- Holds the six diodes of a rotating rectifier on two 3 mm aluminium plates, its plus and minus poles, 56 V apart.
- Stands on the rear face of the exciter core, round a 54 mm shaft. The core's winding projects 19 mm from that face, at radii of 72 to 92.5 mm.
- Core holes for M6 clamping screws: radius 46 mm, at 67.5° and every 90°, seen from the rear.
- Plates: radii 59 to 90 mm, centred on 90° and 270°. M5 screws at radius 74 mm, at 22°, 158°, 202° and 338°.
- Diodes: radius 74 mm, at 45°, 90°, 135° and opposite. Their M6 studs reach 8 mm past the plate. They are changed from the rear only.
- Each diode has a lead from the winding. Two field leads pass at radius 43 mm, at 22° and 202°.
- A fixed 192 mm bore slides over everything at assembly.
- At 2,000 rpm each loaded plate pulls 0.1 kg × 0.058 m × 209² = 250 N.
- 1,200 a year.

Two live plates must be held apart, clear of the winding, with nuts that nobody can reach. I press the carrier in BMC, which insulates and takes all these shapes in one moulding.

It is a disc of 184 mm, 4 mm inside the fixed bore all round, and 6 mm thick. Its 54.3 mm bore centres it on the shaft. Four legs of 26 mm lift it over the winding; the lowest bosses still clear that by 3.5 mm.

Each leg has a 12 mm hole for a moulded-in steel sleeve. The sleeve takes the clamping force, under which bare plastic would creep and let the screws go slack. Four 9 mm seats hold threaded inserts for the plates.

Under each diode is a hexagon pocket of 10.3 mm for its nut, with a round mouth for the washer. The plate shuts both in, so a diode unscrews from the rear. A 7 mm hole in the pocket's floor clears the stud.

Eight 10 mm holes pass the leads.

The part in CadQuery (millimetres):

```python
"""Rectifier carrier. Its bore centres on the shaft; steel sleeves in its legs take the screws' preload off the moulding.
The origin lies on the axis in the disc's front face, 26 behind the core's rear face; z points to the rear."""

from math import cos, radians, sin, tan
import cadquery as cq

MOULD_DRAFT = 1
CLEAR = {3: 3.4, 4: 4.5, 5: 5.5, 6: 6.6, 8: 9, 10: 11, 12: 13.5, 16: 16.5}
CARRIER_D, CARRIER_PLAY, CARRIER_T, CARRIER_LEG_L, CARRIER_LEG_D, CARRIER_LEG_R, CARRIER_LEG_ANGLE = 184, 0.3, 6, 26, 22, 46, 67.5
INSERT_D, INSERT_L, INSERT_BOSS_D = 9, 8, 18
CARRIER_SLEEVE = (CLEAR[6], 12, CARRIER_LEG_L + CARRIER_T)  # bore, outside, length
SINK_SCREW_ANGLE = 68
DIODE_R = 74
DIODE_ANGLES = (45, 90, 135)
TRAP_AF, TRAP_DEPTH, TRAP_FLOOR_T, TRAP_HOLE_D, TRAP_MOUTH_D, TRAP_MOUTH_DEPTH = 10.3, 7.5, 2, 7, 14.6, 2.2  # for a diode's nut and its unpressed washer
TAIL_HOLE_R = 52
FIELD_HOLE_R = 43
LEAD_HOLE_D = 10
FIELD_HOLE_ANGLE = 90 - SINK_SCREW_ANGLE
SHOULDER_D = 54


def polar(r, angle):
    return (r * cos(radians(angle)), r * sin(radians(angle)))


SIDES = (-1, 1)
HALVES = (0, 180)
CARRIER_LEGS = [polar(CARRIER_LEG_R, CARRIER_LEG_ANGLE + 90 * k) for k in range(4)]
INSERT_SPOTS = [polar(DIODE_R, half + 90 + s * SINK_SCREW_ANGLE) for half in HALVES for s in SIDES]
TRAP_ANGLES = [half + a for half in HALVES for a in DIODE_ANGLES]
TRAP_SPOTS = [polar(DIODE_R, a) for a in TRAP_ANGLES]


def drill(spots, d, depth):
    """Holes that go down from the top of the disc."""
    return cq.Workplane("XY").workplane(offset=CARRIER_T).pushPoints(spots).circle(d / 2).extrude(-depth)


def cored(spots, d, length):
    """Moulded holes that widen upward from each place."""
    return cq.Workplane("XY").pushPoints(spots).circle(d / 2).extrude(length, taper=-MOULD_DRAFT)


def bosses(spots, d, length):
    """Drafted bosses under the disc."""
    return cq.Workplane("XY").pushPoints(spots).circle(d / 2).extrude(-length, taper=MOULD_DRAFT)


def hexagon_corners(af):
    """Corners of a hexagon of the given width across flats, the first on +x."""
    return [polar(af / 2 / cos(radians(30)), 60 * k) for k in range(6)]


def nut_trap():
    """Shuts a diode's nut and washer in under the plate and keeps the nut from turning, so that the diode is changed by its own hexagon."""
    floor = CARRIER_T - TRAP_DEPTH
    hole = (
        cq.Workplane("XY")
        .workplane(offset=floor - TRAP_FLOOR_T)
        .circle(TRAP_HOLE_D / 2)
        .extrude(TRAP_FLOOR_T, taper=-MOULD_DRAFT)
    )
    hexagon = (
        cq.Workplane("XY")
        .workplane(offset=floor)
        .polyline(hexagon_corners(TRAP_AF))
        .close()
        .workplane(offset=TRAP_DEPTH)
        .polyline(hexagon_corners(TRAP_AF + 2 * TRAP_DEPTH * tan(radians(MOULD_DRAFT))))
        .close()
        .loft()
    )
    mouth = (
        cq.Workplane("XY")
        .workplane(offset=CARRIER_T - TRAP_MOUTH_DEPTH)
        .circle(TRAP_MOUTH_D / 2)
        .extrude(TRAP_MOUTH_DEPTH, taper=-MOULD_DRAFT)
    )
    return hole.union(hexagon).union(mouth)


trap = nut_trap()
part = (
    cq.Workplane("XY")
    .circle(CARRIER_D / 2)
    .extrude(CARRIER_T, taper=MOULD_DRAFT)
    .union(bosses(CARRIER_LEGS, CARRIER_LEG_D, CARRIER_LEG_L))
    # Bosses round the moulded-in inserts, on which the plates are screwed from the rear
    .union(bosses(INSERT_SPOTS, INSERT_BOSS_D, INSERT_L - CARRIER_T))
    .cut(drill(INSERT_SPOTS, INSERT_D, INSERT_L))
    .cut(drill(CARRIER_LEGS, *CARRIER_SLEEVE[1:]))
    # Bosses under the diodes' nuts
    .union(bosses(TRAP_SPOTS, INSERT_BOSS_D, TRAP_DEPTH + TRAP_FLOOR_T - CARRIER_T))
)
for a in TRAP_ANGLES:
    part = part.cut(trap.translate((DIODE_R, 0, 0)).rotate((0, 0, 0), (0, 0, 1), a))
for d, spots in ((SHOULDER_D + CARRIER_PLAY, [(0, 0)]),
                 (LEAD_HOLE_D, [polar(TAIL_HOLE_R, a) for a in TRAP_ANGLES]),
                 (LEAD_HOLE_D, [polar(FIELD_HOLE_R, half + FIELD_HOLE_ANGLE) for half in HALVES])):
    part = part.cut(cored(spots, d, CARRIER_T))

result = part
```
